- One pole of a warehouse robot's charging port; 3,000 a year.
- It sits in an insulating plate, 12 mm thick, with a 6.6 mm hole. The other pole is 34 mm away, centre to centre.
- In front, a sprung charger pin 6 mm across presses on it, up to 8 mm off centre.
- Behind, it takes the M6 ring lug of a 6 mm² cable, which must come off without loosening the pole itself.
- Carries 30 A at 50 V for over an hour at a time.
- Docked several times a day in a dusty hall; the face must not tarnish.

A pin 6 mm across that lands 8 mm off centre touches out to 11 mm. The head is therefore 24 mm in diameter, which also leaves 10 mm between the two poles.

Free-cutting brass conducts well and turns quickly from bar, head and thread together. Nickel plating keeps the face from tarnishing.

The head is 4 mm thick and clamps flat on the plate. An M6 stem has about 20 mm² of metal, so 30 A gives 1.5 A/mm², well below the load on the 6 mm² cable.

The stem is 26 mm long: 12 for the plate, 5.2 for a nut that fixes the pole, a little over 1 for the lug, and 5.2 for a second nut on the lug alone. About 2 mm is left over, with a chamfer to start the nuts.

The model, in CadQuery:

```python
"""Charge contact."""

import cadquery as cq

CONTACT_D = 24
CONTACT_HEAD = 4
CONTACT_SHANK = 26


def turned(profile):
    """Revolves a closed profile of (diameter, z) points about z."""
    points = [(d / 2, z) for d, z in profile]
    return cq.Workplane("XZ").polyline(points).close().revolve(360, (0, 0, 0), (0, 1, 0))


def solid_of(profile):
    return [(0, profile[0][1]), *profile, (0, profile[-1][1])]


def contact_profile():
    return [(CONTACT_D, -CONTACT_HEAD), (CONTACT_D, 0), (6, 0), (6, CONTACT_SHANK - 0.8), (4.4, CONTACT_SHANK)]


result = turned(solid_of(contact_profile()))
```
